The machine deck of our freezer has a floor of 3 mm sheet, 1,145.6 mm wide and 761 mm deep. It carries about 50 kg of compressors, transformer and other units, and would sag and drum. Please design a stiffener that runs under it from side to side. Two go into each freezer, so 6,000 a year.

The centrelines lie 215 and 570 mm from the freezer's rear face. The sheet's underside is 108 mm above the ground, and the freezer still has to roll. Side frames stand on the sheet's two ends and take the load there. Removable side covers hang just outside, with inner faces 572.8 mm from the middle, and reach down past the sheet.

Nuts 11 mm across and 4 mm high sit under the sheet. The nearest row is 35 mm from a rail's centreline. Expect damp from floor cleaning.

A channel with its open side against the deck sheet becomes a closed box once it is welded on. That is much stiffer in twist than an open rail, and it leaves a smooth underside. Both flange edges can be welded from outside.

The channel is 50 mm wide, which leaves 4.5 mm to the nearest nuts (35 − 5.5 − 25). It is 26 mm high, so 82 mm stay free above the ground. At 1,143.6 mm long it reaches under both side frames and ends 1 mm short of each cover.

Each rail takes about half of the machinery, 245 N. Even without help from the sheet, that bends it to only 35 MPa (245 × 1,142 / 8 / 1,000 mm³), far below the yield of S235.

It is cut from 3 mm sheet, the same thickness as the deck, and folded twice with a 3 mm inside radius. It has no holes. Powder coating follows after welding.

CAD program (FreeCAD, mm):

```python
"""Cross rail."""

import FreeCAD as App
import Part
from FreeCAD import Vector

W = 1148
BASE_T = 3
COVER_T = 1.2
DECK_W = W - 2 * COVER_T
RAIL_W = 50
RAIL_H = 26


def rounded_block(wide, high, long, z, r):
    """Block along y, centred in x and y, standing on z, with its two long bottom edges rounded."""
    block = Part.makeBox(wide, long, high, Vector(-wide / 2, -long / 2, z))
    edges = [
        e for e in block.Edges
        if abs(e.CenterOfMass.z - z) < 1e-6 and abs(e.CenterOfMass.y) < 1e-6
    ]
    return block.makeFillet(r, edges)


wide = RAIL_W
high = RAIL_H
long = DECK_W - 2
t = BASE_T
r = t  # inside radius is one thickness

outside = rounded_block(wide, high, long, 0, r + t)
inside = rounded_block(wide - 2 * t, high, long, t, r)

result = outside.cut(inside)
Part.show(result)
```
